This is the closed foot of a single-acting lifting ram, 400 a year. Take heights from its underside, which stands on a 10 mm steel wall and is held by one M8 x 20 screw from below, on the axis.

The ram's tube, 50 mm outside and 40 inside, is welded on at 40 high. Oil comes from one side through a burst valve with an M14 x 1.5 stud, 12 mm long, to ISO 9974. Its axis is 26 high and its hexagon is 19 across flats. Pressure reaches 18 MPa and flow 3.6 l/min. When the mast is fully down, the ram's piston rests on this part. The piston's underside has a recess on the axis, 22 mm across, from which the oil lifts it.

The finished ram is lowered foot first through a rubber bush that grips the 50 mm tube, so nothing may stand out beyond that diameter before the valve is fitted.

The bush limits the part to 50 mm, so it is a plain round plug, turned from S355, which welds well to the tube. An 8 mm spigot of 39.8 mm centres it in the bore, and its top is the piston's rest. A 3 mm bevel below the joint takes the weld, so the seam can be dressed flush.

The valve needs a flat face to seal on. One is milled 22.5 mm from the axis and 24 mm high, inside the round. The port is threaded 15 mm deep for the 12 mm stud.

Oil rises through a 4 mm hole, 6 mm off the axis, that meets the port beyond the stud's end and opens under the piston's recess, so the resting piston doesn't cover it. At 3.6 l/min it flows at 4.8 m/s, which costs little pressure. The M8 thread below is 12 mm deep; the screw reaches 10 mm into it.

The model, in FreeCAD:

```python
"""Ram base."""

import FreeCAD as App
import Part
from FreeCAD import Vector

PX, PZ = Vector(1, 0, 0), Vector(0, 0, 1)
TAP_DRILL = {4: 3.3, 5: 4.2, 6: 5, 8: 6.8, 10: 8.5, 12: 10.2, 14: 12.5}
TUBE_D = 50
TUBE_WALL = 5
BASE_H = 40
BASE_SPIGOT = 8
PORT_Z = 26
PORT_FACE = 22.5
PORT_FLAT = 24
WELD_GROOVE = 3


def block(x0, x1, y0, y1, z0, z1):
    return Part.makeBox(x1 - x0, y1 - y0, z1 - z0, Vector(x0, y0, z0))


def hole(part, spot, way, d, depth):
    return part.cut(Part.makeCylinder(d / 2, depth, spot, way))


def drilled(part, spot, way, d, depth):
    """Blind hole that ends in the drill's point."""
    part = hole(part, spot, way, d, depth)
    return part.cut(Part.makeCone(d / 2, 0, 0.3 * d, spot + way * depth, way))


def tapped(part, spot, way, d, depth, core=4):
    """Blind tapped hole: the thread, and the tap drill beyond it."""
    part = hole(part, spot, way, d, depth)
    return drilled(part, spot, way, TAP_DRILL[d], depth + core)


def spin(profile):
    """Revolves a profile of (diameter, height)."""
    points = [Vector(d / 2, 0, z) for d, z in profile]
    face = Part.Face(Part.makePolygon(points + points[:1]))
    return face.revolve(Vector(0, 0, 0), PZ, 360)


TUBE_BORE = TUBE_D - 2 * TUBE_WALL
BASE_TOP = [
    (TUBE_BORE - 2.2, BASE_H + BASE_SPIGOT),
    (TUBE_BORE - 0.2, BASE_H + BASE_SPIGOT - 1),
    (TUBE_BORE - 0.2, BASE_H),
    (TUBE_D - 2 * WELD_GROOVE, BASE_H),
    (TUBE_D, BASE_H - WELD_GROOVE),
]
BASE_TAP = 12
PORT_TAP = 15
PASSAGE_R = 6

p = spin([(0, BASE_H + BASE_SPIGOT), *BASE_TOP, (TUBE_D, 1), (TUBE_D - 2, 0), (0, 0)])
p = tapped(p, Vector(0, 0, 0), PZ, 8, BASE_TAP)
p = p.cut(block(-TUBE_D, -PORT_FACE, -TUBE_D, TUBE_D, PORT_Z - PORT_FLAT / 2, PORT_Z + PORT_FLAT / 2))
p = tapped(p, Vector(-PORT_FACE, 0, PORT_Z), PX, 14, PORT_TAP)  # port M14 x 1.5, ISO 9974
p = hole(p, Vector(-PASSAGE_R, 0, PORT_Z), PZ, 4, BASE_H)

result = p.removeSplitter()
Part.show(result)
```
